- The body of a vacuum pump's exhaust silencer. It lies level, front to back, and also collects condensed water.
- Stations along its axis, from the outlet's centre line:
  - outlet valve body, 36 mm diameter, through the top at 0;
  - drain neck, 12 mm, through the floor 12 mm ahead;
  - relief valve cup, 27 mm, through the floor 75 mm behind;
  - exhaust spigot, 15.94 mm, through the floor 145 mm behind.
- All of these must be fixed in gas-tight, as must two end caps 1.5 mm thick, set 1 mm inside the ends.
- Room: 29 mm from the axis to the cabinet's side; 71 mm between the pump's pads and the deck, less 5 mm for lugs underneath; 40 mm ahead of the outlet.
- Warm, damp air at up to 0.3 bar over atmosphere. The outlet may be pulled with 200 N.
- 300 a year.

Water stands in this silencer, and everything on it is welded, so I take stainless 304 and passivate it after welding. A sawn length of round tube needs no seam of its own.

The side panel sets the diameter. Tube of 50.8 mm leaves 29 − 25.4 = 3.6 mm; the 60.3 mm size would reach 30.2 mm and hit the panel. Pressure hardly matters to the 1.5 mm wall: 0.03 MPa × 23.9 / 1.5 is a hoop stress of 0.5 MPa.

The length of 190 mm follows from the outermost openings. The tube runs 26 mm ahead of the outlet's centre and 19 mm behind the spigot's. That leaves 5.4 mm between the valve's hole and the front cap, and 8.5 mm at the rear, for the welds.

The holes are milled 0.06 to 0.1 mm larger than what they take, so that the TIG welds have no wide gap to fill. How the shell bears the 200 N pull is to be tested.

CAD program (OpenSCAD, mm):

```openscad
// Silencer shell. Lies along its z with its y upward; z = 0 is its front end, 26 ahead of the outlet's centre line

$fn = 192;

// Turns that point z to -y (FRONT) or +y (BACK), which are down and up as the shell lies; a bore runs the other way
FRONT = [90, 0, 0];
BACK = [-90, 0, 0];

PORT_Y = 224;
OUTLET_X = -60;
PORT_D = 36;
BLOCK_Y = 190;
EXHAUST_BOSS = [OUTLET_X, 179];
SPIGOT_D = 16;
RELIEF_BOSS = [OUTLET_X, 109];
EXHAUST_Y = BLOCK_Y + EXHAUST_BOSS[1];
SILENCER_D = 50.8;
SILENCER_WALL = 1.5;
SILENCER_Y = 198;
SILENCER_L = 190;
DRAIN_Y = 212;
DRAIN_NECK_D = 12;
DRAIN_NECK_HOLE = DRAIN_NECK_D + 0.1;
VALVE_HOLE = PORT_D + 0.1;
CUP_HOLE = 27.1;
RELIEF_Y = BLOCK_Y + RELIEF_BOSS[1];
eps = 0.01;

// A place on the axis at height z, whose own z points that way.
module facing(way, z = 0) {
    translate([0, 0, z]) rotate(way) children();
}

// Flat-bottomed or through hole, sunk from its place against its z.
module bore(d, depth) {
    translate([0, 0, -depth]) cylinder(d = d, h = depth);
}

module shell() {
    difference() {
        cylinder(d = SILENCER_D, h = SILENCER_L);
        translate([0, 0, -eps])
            cylinder(r = SILENCER_D / 2 - SILENCER_WALL, h = SILENCER_L + 2 * eps);
        facing(FRONT, z = PORT_Y - SILENCER_Y) bore(VALVE_HOLE, SILENCER_D);
        for (hole = [[EXHAUST_Y, SPIGOT_D], [RELIEF_Y, CUP_HOLE], [DRAIN_Y, DRAIN_NECK_HOLE]])
            facing(BACK, z = hole[0] - SILENCER_Y) bore(hole[1], SILENCER_D);
    }
}

shell();
```
